The electronics of a crop-spraying drone sit in a hub that needs a removable upper cover. Heights are from the arms' axes, distances from the hub's centre.

- Below is a pan whose twelve outer flats stand 142 mm out at bearings 0 and 30 degrees, 135 at 60 and 128 at 90, mirrored both ways. Its edge is 1 mm below the datum.
- A sponge strip with a 3 mm web lies on that edge and should be squeezed to 2 mm.
- Six arms leave at 30, 90, 150, 210, 270 and 330 degrees, through rubber seals 34.5 mm in diameter.
- Four posts inside the 60, 120, 240 and 300 degree flats have M3 threads 6 mm up, 24 mm from the line at the flat's bearing (not from its middle) towards nose (bearing 0) or tail, whichever is nearer. Their outer faces lean inwards 4 degrees.
- Inside, a plate 4 mm smaller all round tops out at 21.5 mm. Leads loop to 29 mm within 60 mm of the centre.
- It lives in sun, rain and pesticide mist.
- 200 a year.

At 200 a year a large, thin cover doesn't justify an injection mould. I vacuum-form it in ASA, which keeps its strength in sunlight, and trim and drill it in jigs.

The 1.5 mm walls lean inwards 4 degrees. That lets the cover off its tool and lays it flat against the posts. Upright corners have a 16 mm radius, so the sheet doesn't thin sharply there.

The lower edge stops 1 mm above the datum, which squeezes the strip to 2 mm. Half-round cuts of 34 mm diameter close on the upper half of each arm seal with 0.25 mm of squeeze. Four 3.4 mm holes take the screws.

The top is domed to shed water. It rises to 64.5 mm, which leaves more than 20 mm above the lead loops. The outline of the raised middle is a matter of looks.

CAD program (CadQuery, mm):

```python
"""Canopy."""

import math
import cadquery as cq


def sin(degrees):
    return math.sin(math.radians(degrees))


def cos(degrees):
    return math.cos(math.radians(degrees))


def tan(degrees):
    return math.tan(math.radians(degrees))


def polar(radius, degrees):
    return radius * cos(degrees), radius * sin(degrees)


CLEAR = {3: 3.4, 4: 4.5, 5: 5.5}
Z = cq.Vector(0, 0, 1)
ARM_ANGLES = (30, 90, 150, 210, 270, 330)
HUB_FACES = {0: 142, 30: 142, 60: 135, 90: 128}  # bearing: distance of the wall at the seam, mirrored both ways
HUB_CORNER, SHELL_DRAFT, SHELL_WALL, SEAM_GAP = 16, 4, 1.5, 2
DOME_TOP, DOME_R, SHOULDER_R = 53, 365, 5
CROWNS = (  # top, radius, and a quarter of the plan at the dome's shoulder height
    (58, 320, ((146, 52), (44, 118))),
    (64.5, 265, ((142, 38), (0, 84))))
CROWN_FOOT, CROWN_LEAN = 26, 42
SPACER_SCREW_Z, SPACER_SHIFT = 6, 24
SEAL_D = 34

WALLS = sorted({(turn % 360, r) for a, r in HUB_FACES.items() for turn in (a, -a, 180 - a, 180 + a)})


def faceted(faces, inset):
    """The solid behind a list of (point, outward direction) faces, each moved in by inset."""
    solid = cq.Workplane("XY").box(900, 900, 900)
    for point, normal in faces:
        normal = cq.Vector(normal).normalized()
        solid = solid.cut(cq.Workplane(obj=cq.Solid.makeCylinder(1000, 1000, cq.Vector(point) - normal * inset, normal)))
    return solid


def hub_walls():
    return [((*polar(r, a), 0), (*polar(1, a), tan(SHELL_DRAFT))) for a, r in WALLS]


def dome(top, radius, inset):
    return (
        cq.Workplane("XY")
        .sphere(radius - inset)
        .rotate((0, 0, 0), (0, 1, 0), 90)
        .translate((0, 0, top - radius))
    )


def canopy_body(inset, foot=0):
    body = (
        faceted(hub_walls() + [((0, 0, foot - inset), -Z)], inset)
        .edges().filter(lambda e: abs(e.tangentAt(0).z) > 0.9)
        .fillet(HUB_CORNER - inset)
        .intersect(dome(DOME_TOP, DOME_R, inset))
        .faces("%SPHERE").edges()
        .fillet(SHOULDER_R - inset)
    )
    for top, radius, half in CROWNS:
        plan = list(dict.fromkeys([*half, *[(-x, y) for x, y in half[::-1]], *[(-x, -y) for x, y in half], *[(x, -y) for x, y in half[::-1]]]))
        sides = [((*p, CROWN_FOOT), cq.Vector(q[1] - p[1], p[0] - q[0], 0).normalized() + Z * tan(CROWN_LEAN))
                 for p, q in zip(plan, plan[1:] + plan[:1])]
        crown = faceted(sides + [((0, 0, CROWN_FOOT / 2), -Z)], inset).intersect(dome(top, radius, inset))
        body = body.union(crown.intersect(faceted(hub_walls(), inset + SHOULDER_R + 1)))
    return body


canopy = canopy_body(0, SEAM_GAP / 2).cut(canopy_body(SHELL_WALL, -1))

# Half holes for the arms' seals
for a in ARM_ANGLES:
    seal = cq.Workplane("YZ", origin=(dict(WALLS)[a] - 6, 0, 0)).circle(SEAL_D / 2).extrude(8)
    canopy = canopy.cut(seal.rotate((0, 0, 0), (0, 0, 1), a))

# Holes for the side screws, square to the drafted walls
screw = (
    cq.Workplane("YZ", origin=(-1, 0, 0))
    .circle(CLEAR[3] / 2)
    .extrude(SHELL_WALL + 2)
    .rotate((0, 0, 0), (0, 1, 0), -SHELL_DRAFT)
)
screw_x = HUB_FACES[60] - SHELL_WALL / cos(SHELL_DRAFT) - SPACER_SCREW_Z * tan(SHELL_DRAFT)
for a, side in ((60, -1), (120, 1), (240, -1), (300, 1)):
    canopy = canopy.cut(
        screw.translate((screw_x, side * SPACER_SHIFT, SPACER_SCREW_Z)).rotate((0, 0, 0), (0, 0, 1), a)
    )

result = canopy
```
